A push pin has to rock freely on the jaw of a pair of pliers, and this is its axle. Measure from the jaw's middle plane.

The jaw is 3 mm thick with a 4.55 mm hole. The pin straddles it with a slot 3.2 mm wide and is 7 mm across its outer flats. Its near cheek has a 4.5 mm hole and its far cheek a 3.1 mm hole. The pin swings through 32° and pushes with up to 925 N across the axle, shared by the two cheeks.

Closing the joint must not pinch the cheeks on the jaw. The joint is never taken apart, and it works in dirt and damp. We make 20,000 tools a year, with one in each.

A plain rivet would draw both cheeks together and lock the jaw. This one has a shoulder and is set in the far cheek alone.

Its 4.4 mm axle runs through the near cheek and the jaw and ends against the inside of the far cheek. A 3 mm tail goes on through that cheek and is formed to a head 4.5 mm across and 1 mm high. The forming force stays between shoulder and head. The round factory head, 6.4 mm across, stands 0.1 mm clear of the near cheek.

The thin tail carries half the push: 463 / 7.1 = 65 MPa in shear, which is low for headed steel. C10C heads cold from wire, with the steps falling toward the tail, and stays soft enough to set. It is blackened.

The part in CadQuery (millimetres):

```python
"""Pin rivet."""

import cadquery as cq

RIVET_PLAY = 0.1
PIN_FLATS = 7
PIN_HEAD_D = 6.4
PIN_HEAD_H = 2
PIN_SLOT, PIN_AXLE_D, PIN_TAIL_D, PIN_SET_D, PIN_SET_H = 3.2, 4.4, 3, 4.5, 1


def rounded(corners):
    """A sketch from corners (x, y, radius)."""
    points = [corner[:2] for corner in corners]
    sketch = cq.Sketch().polygon(points + points[:1])
    for x, y, radius in corners:
        if radius:
            sketch = sketch.reset().vertices(cq.selectors.NearestToPointSelector((x, y, 0))).fillet(radius)
    return sketch.reset()


PIN_HEAD = PIN_FLATS / 2 + RIVET_PLAY
PIN_RIVET = [(0, PIN_HEAD + PIN_HEAD_H, 0), (PIN_HEAD_D / 3, PIN_HEAD + PIN_HEAD_H, 2.5), (PIN_HEAD_D / 2, PIN_HEAD, 0.2),
             (PIN_AXLE_D / 2, PIN_HEAD, 0), (PIN_AXLE_D / 2, -PIN_SLOT / 2, 0), (PIN_TAIL_D / 2, -PIN_SLOT / 2, 0)]
PIN_RIVET_TAIL = (PIN_TAIL_D, -PIN_FLATS / 2, PIN_SET_D, PIN_SET_H)


def set_tail(shank, z, d, h):
    return [(shank / 2, z, 0), (d / 2, z, 0.2), (d / 2, z - h, 0.5), (0, z - h, 0)]


corners = PIN_RIVET + set_tail(*PIN_RIVET_TAIL)

result = cq.Workplane("XZ").placeSketch(rounded(corners)).revolve(360, (0, 0, 0), (0, 1, 0))
```
